One cheek of a robot's wrist fork needs a hollow pivot. The cheek has a recess in its outside, 57 mm across; take the floor of that recess as zero and count inward. In the floor are a 38 mm bore and six M3 threads on a 47 mm circle. The swinging part brings a seal for a 28 mm shaft, from 8 to 12 mm, and a ball bearing with a 25 mm bore, from 13 to 20 mm, which must be free to slide along the pivot. Through the pivot runs a drive shaft at up to 4,140 rpm on two bearings: 22 mm across from -5 to 2 mm, and 19 mm across from 9 to 15 mm. The shaft's belt pulley, 35 mm across, turns just outside, from -8 mm outward. Shaft and bearings go in together from outside and must stay put. The pivot carries about 1 kN at worst, in grease. 400 a year.

Two bearings inside and one outside share a few millimetres of radius, so the walls are thin: 3 mm between the 25 mm journal and the 19 mm bore. 42CrMo4 wears well under a slow seal, and 1 kN on the journal bends it with only about 6 MPa.

All surfaces are round, so it is turned. Both bearing bores open outward and are cut in one chucking, which keeps the fast shaft's bearings in line. The 22 mm bore ends in a shoulder at 2 mm; a circlip in a 23 mm groove holds the larger bearing against it, and so the whole shaft.

Outside, the diameters step down inward: a 56 mm flange, 4 mm thick, the 38 mm pilot, the 28 mm seal land and the 25 mm journal. Seal and bearing slip on in that order. The journal is 0.014 mm under size, so the bearing's inner ring can slide.

CAD program (build123d, mm):

```python
"""Trunnion. Its z counts inward from the floor of the cheek's recess. The constants in Y, and where the shaft's bearings begin, count from the fork's middle,
39 mm further inward."""

import math
from typing import NamedTuple
from build123d import *

SHOULDER_X, SHOULDER_Z = 150, 450
LINK_LENGTH = 610
FOREARM_Z, FOREARM_LENGTH = 20, 660
FLANGE_X = 80
POSE = {"A1": -35, "A2": -102, "A3": 153, "A4": -10, "A5": -53, "A6": 6}
RIM_EDGE = 1                      # chamfer round the milled faces of the large castings
PLAY = 0.04
G6 = 0.014
PITCH = {3: 0.5, 4: 0.7, 5: 0.8, 6: 1, 8: 1.25, 10: 1.5, 16: 2}
CLEAR = {3: 3.4, 4: 4.5, 5: 5.5, 6: 6.6, 8: 9, 10: 11, 16: 18}
POINT = 140                       # drill point angle


class Ring(NamedTuple):
    """A circle of screws."""
    circle: float
    count: int
    size: int
    start: float = 0

    @property
    def at(self):
        return [polar(self.circle / 2, self.start + 360 * k / self.count) for k in range(self.count)]


def polar(r, angle):
    return r * math.cos(math.radians(angle)), r * math.sin(math.radians(angle))


BEARINGS = {688: (8, 10.6, 16, 5), 698: (8, 11.5, 19, 6), 608: (8, 12.5, 22, 7), 6805: (25, 28.8, 37, 7), 6812: (60, 66, 78, 10)}      # bore, between the rings, outside, width
PEDESTAL_H = 130
SWING_Y = -31
TRUNNION_Y, TRUNNION_T, TRUNNION_D, TRUNNION_SEAT, TRUNNION_RING = -39, 4, 56, 38, Ring(47, 6, 3)
SWING_SEAL = (28, 37, 4)
SWING_BEARING_Y = SWING_Y + 5
CROSS_BEARINGS, CIRCLIP = {608: -44, 698: -30}, (23, 1, 1.1)      # where each begins; DIN 472 22 x 1: groove, thickness, width of the groove


def top(z, x=0, y=0):
    return Plane((x, y, z), (1, 0, 0), (0, 0, 1))


def under(z, x=0, y=0):
    return Plane((x, y, z), (1, 0, 0), (0, 0, -1))


MIDDLE = [(0, 0)]


class Facing(NamedTuple):
    """All that stands above a face is milled off, over w by h."""
    name: str
    on: Plane
    w: float
    h: float
    above: float = 8


class Pocket(NamedTuple):
    """A milled pocket with round corners. cored: the width that is open already, down to the stock on its floor; lead: the chamfer of a seat;
    only: "rough" or "bore", where two set-ups share the work."""
    name: str
    on: Plane
    w: float
    h: float
    r: float
    depth: float
    at: list = MIDDLE
    above: float = 0
    cored: float = 0
    lead: float = 0
    floor: float = 0
    only: str = ""


class Drilled(NamedTuple):
    """Holes of one kind: drill, flat (a spot face or counterbore), tap or ream."""
    name: str
    on: Plane
    at: list
    d: float
    depth: float
    kind: str = "drill"
    through: bool = False
    above: float = 0
    fine: float = 0

    @property
    def pitch(self):
        return self.fine or PITCH[self.d]

    @property
    def drill_d(self):
        return round(self.d - self.pitch + 0.01, 1) if self.kind == "tap" else round(self.d - (0.2 if self.d < 13 else 0.5), 1) if self.kind == "ream" else self.d

    @property
    def drill_depth(self):
        return self.depth + (0 if self.through else 2.5 * self.pitch if self.kind == "tap" else self.kind == "ream")


class Rim(NamedTuple):
    """A chamfer round a milled face, whose outline is a rectangle with round corners or a circle; arc: from and to which angle of the circle."""
    name: str
    on: Plane
    w: float
    h: float
    r: float
    arc: tuple = ()
    size: float = RIM_EDGE

    def path(self, clear=0):
        if self.arc:
            return Wire([Edge.make_circle(self.r + clear, self.on, *self.arc)])
        return oblong(self.on, self.w + 2 * clear, self.h + 2 * clear, self.r + clear).wire()


def cleared(name, on, at, size, depth, **more):
    return Drilled(name, on, at, CLEAR[size], depth, through=True, **more)


def outline(points, on=Plane.XY, radii=()):
    """A sketch through points; radii rounds the corners, by their number."""
    with BuildSketch(on) as sketch:
        with BuildLine():
            Polyline(*points, close=True)
        make_face()
        for k, r in dict(radii).items():
            fillet(sketch.vertices().sort_by_distance((*points[k], 0))[0], r)
    return sketch.sketch


def oblong(on, w, h, r=0, at=MIDDLE):
    """A sketch of rectangles, slots or circles."""
    with BuildSketch(on) as sketch:
        with Locations(*at):
            if w == h == 2 * r:
                Circle(r)
            elif min(w, h) == 2 * r:
                SlotOverall(max(w, h), 2 * r, rotation=90 * (h > w))
            elif r:
                RectangleRounded(w, h, r)
            else:
                Rectangle(w, h)
    return sketch.sketch


def prism(on, w, h, r, start, end, at=MIDDLE, mode=Mode.ADD):
    extrude(oblong(on.offset(start), w, h, r, at), end - start, dir=on.z_dir, mode=mode)


def rod(on, d, start, end, at=MIDDLE, mode=Mode.ADD):
    prism(on, d, d, d / 2, start, end, at, mode)


def spun(points, on=Plane.XY, radii=()):
    """A solid turned from (radius, height) points about the face's normal."""
    with BuildPart() as part:
        revolve(outline(points, Plane(on.origin, on.x_dir, -on.y_dir), radii), Axis(on.origin, on.z_dir))
    return part.part


def machine(features):
    """Takes milled and drilled features off the piece that is being built."""
    for f in features:
        if isinstance(f, Facing):
            prism(f.on, f.w, f.h, 0, 0, f.above, mode=Mode.SUBTRACT)
            continue
        if isinstance(f, Rim):
            path = f.path()
            outward = (path % 0).cross(f.on.z_dir)
            across = Plane(path @ 0, outward, outward.cross(f.on.z_dir))
            sweep(outline([(-f.size - 0.5, 0.5), (0.5, -f.size - 0.5), (0.5, 0.5)], across), path, mode=Mode.SUBTRACT)
            for stop in f.path(0.4).vertices() if f.arc else ():
                add(spun([(0, -f.size - 0.38), (f.size + 0.88, 0.5), (0, 0.5)], f.on.shift_origin(stop)), mode=Mode.SUBTRACT)
            continue
        if isinstance(f, Pocket) and not f.lead:
            prism(f.on, f.w, f.h, f.r, -f.depth, f.above, f.at, Mode.SUBTRACT)
            continue
        if isinstance(f, Pocket):
            wall = [(f.r + f.lead, f.above), (f.r + f.lead, 0), (f.r, -f.lead), (f.r, -f.depth), (0, -f.depth)]
        else:
            tip = 0 if f.through or f.kind == "flat" else f.drill_d / 2 / math.tan(math.radians(POINT / 2))
            wall = [(f.d / 2, f.above), (f.d / 2, -f.depth)]
            wall += [] if f.through else [(f.drill_d / 2, -f.depth), (f.drill_d / 2, -f.drill_depth)]
            wall += [(0, -f.drill_depth - tip)]
        cutter = spun(list(dict.fromkeys([(0, f.above), *wall])))
        add([f.on.location * Pos(*p) * cutter for p in f.at], mode=Mode.SUBTRACT)


class Turned(NamedTuple):
    """A turned shape along z from start: steps of (diameter, up to z) outside and inside, with chamfered edges; point: a larger chamfer at its start;
    flare: the length of a cone that leads up to the last outer step."""
    start: float
    outside: list
    inside: list = ()
    edge: float = 0.5
    point: float = 0
    flare: float = 0

    def contour(self, inner=False):
        steps, way, points, z = self.inside if inner else self.outside, -1 if inner else 1, [], self.start
        for k, (d, to) in enumerate(steps):
            drop = [way * (d - steps[j][0]) / 2 if 0 <= j < len(steps) else 9 for j in (k - 1, k + 1)]
            a, b = [min(self.edge, v / 2) if v > 0 and d else 0 for v in drop]
            a = a if k or inner else max(a, self.point)
            rise, run = (drop[0], self.flare) if self.flare and not inner and k == len(steps) - 1 else (a, a)
            points += [(d / 2 - way * rise, z), (d / 2, z + run), (d / 2, to - b), (d / 2 - way * b, to)]
            z = to
        return list(dict.fromkeys(points)) or [(0, self.start), (0, self.outside[-1][1])]

    def section(self):
        return outline(self.contour() + self.contour(True)[::-1], Plane.XZ)


TRUNNION_END = SWING_BEARING_Y + BEARINGS[6805][3] - TRUNNION_Y
CIRCLIP_Z = CROSS_BEARINGS[608] - TRUNNION_Y
TRUNNION = Turned(CIRCLIP_Z - 2.5, [(30, -TRUNNION_T), (TRUNNION_D, 0), (TRUNNION_SEAT - PLAY, 7), (SWING_SEAL[0], SWING_BEARING_Y - TRUNNION_Y - 0.5),
                                    (BEARINGS[6805][0] - G6, TRUNNION_END)],
                  [(BEARINGS[608][2], CIRCLIP_Z + BEARINGS[608][3]), (BEARINGS[698][2], TRUNNION_END)])
TRUNNION_HOLES = [cleared("trunnion screws", under(-TRUNNION_T), TRUNNION_RING.at, 3, TRUNNION_T)]
FRAME = {"base": Pos(0, 0, PEDESTAL_H)}
FRAME["column"] = FRAME["base"] * Rot(0, 0, POSE["A1"])
FRAME["link arm"] = FRAME["column"] * Pos(SHOULDER_X, 0, SHOULDER_Z) * Rot(0, POSE["A2"], 0)
FRAME["arm"] = FRAME["link arm"] * Pos(LINK_LENGTH, 0, 0) * Rot(0, POSE["A3"], 0)
FRAME["wrist"] = FRAME["arm"] * Pos(FOREARM_LENGTH, 0, FOREARM_Z) * Rot(POSE["A4"], 0, 0)
FRAME["swing"] = FRAME["wrist"] * Rot(0, POSE["A5"], 0)
FRAME["tool"] = FRAME["swing"] * Pos(FLANGE_X, 0, 0) * Rot(POSE["A6"], 0, 0)
FRAME |= {rotor: FRAME[link] for rotor, link in {
    "A1 input": "column", "A1 rotor": "column", "A2 rotor": "column", "A3 rotor": "arm", "A4 rotor": "arm",
    "A5 input": "wrist", "A5 rotor": "wrist", "A6 input": "swing", "A6 cross shaft": "swing", "A6 rotor": "wrist",
    "A1 feeler": "column", "A2 feeler": "column", "A3 feeler": "arm"}.items()}


def way(link, *v):
    return [round(v, 6) for v in (FRAME[link] * Pos(*v)).position - FRAME[link].position]


with BuildPart() as part:
    revolve(TRUNNION.section(), Axis.Z)
    rod(top(CIRCLIP_Z), CIRCLIP[0], -CIRCLIP[2], 0, mode=Mode.SUBTRACT)
    machine(TRUNNION_HOLES)

result = part.part
```
